Each front corner of the robot has a light that shows where it is turning. We need the lens that closes the slot from inside the cover and spreads the light.

The slot is 17 mm high and runs round a 90 degree corner. On the cover's outer face it starts 21 mm before the curve on the front and ends 43 mm past it on the side. It is cut along the corner's diagonal through the 3 mm wall, so on the inside it reaches 3 mm further at each end. At the slot's middle height, the cover's inside has a corner radius of 110.66 mm, and its walls lean inwards by 1 degree going up. A self-adhesive LED module, 40 x 14 mm, sits on the lens's inner face. Left and right corners mirror each other. Expect trolley knocks and wet wiping. 300 a year.

Knocks rule out a brittle plastic, so the lens is 2 mm diffusing polycarbonate. A moulding tool isn't worth it for a plain strip; it is cut flat and bent hot over a form.

The strip is 28 mm high, which laps the slot by 5.5 mm above and below for the adhesive. Its straight ends are 29 and 51 mm long. That is 8 mm past the slot's ends on the outer face, and leaves a lap of 5 mm at each end on the inside, where the adhesive sits.

The cover is tightest at the lens's upper edge, 14 mm above the middle, where the radius has shrunk to 110.42. I bend the outer face to that. The lower edge then stands off by 28 x tan 1° = 0.5 mm, which the adhesive fills.

The strip is the same above and below its middle, so turning it over gives the other corner, and one form serves both.

CAD program (CadQuery, mm):

```python
"""Corner lens, drawn for the robot's left corner. x = 0 is the robot's middle, y = 0 its drive axle, and the front lies toward -y; z = 0 is the slot's middle height."""

import math
import cadquery as cq

HALF = 240
FRONT = -395
SKIRT = 40.5
NOSE_R = 115
DRAFT = 1  # on the formed covers
COVER_WALL = 3
TAN, SEC = math.tan(math.radians(DRAFT)), 1 / math.cos(math.radians(DRAFT))
LENS_Z = 117
LENS_X = 104
LENS_Y = -237
LENS_H = 28
LENS_LAP = 8
LENS_T = 2

LENS_IN = COVER_WALL * SEC + (LENS_Z + LENS_H / 2 - SKIRT) * TAN

# outer faces, ends and bend centre of the lens
side, front = HALF - LENS_IN, FRONT + LENS_IN
x_end, y_end = LENS_X - LENS_LAP, LENS_Y + LENS_LAP
x_bend, y_bend = HALF - NOSE_R, FRONT + NOSE_R

lens = (
    cq.Workplane("XY")
    .moveTo(x_end, front)
    .lineTo(x_bend, front)
    .tangentArcPoint((side, y_bend), relative=False)
    .lineTo(side, y_end)
    .lineTo(side - LENS_T, y_end)
    .lineTo(side - LENS_T, y_bend)
    .tangentArcPoint((x_bend, front + LENS_T), relative=False)
    .lineTo(x_end, front + LENS_T)
    .close()
    .extrude(LENS_H / 2, both=True)
)

result = lens
```
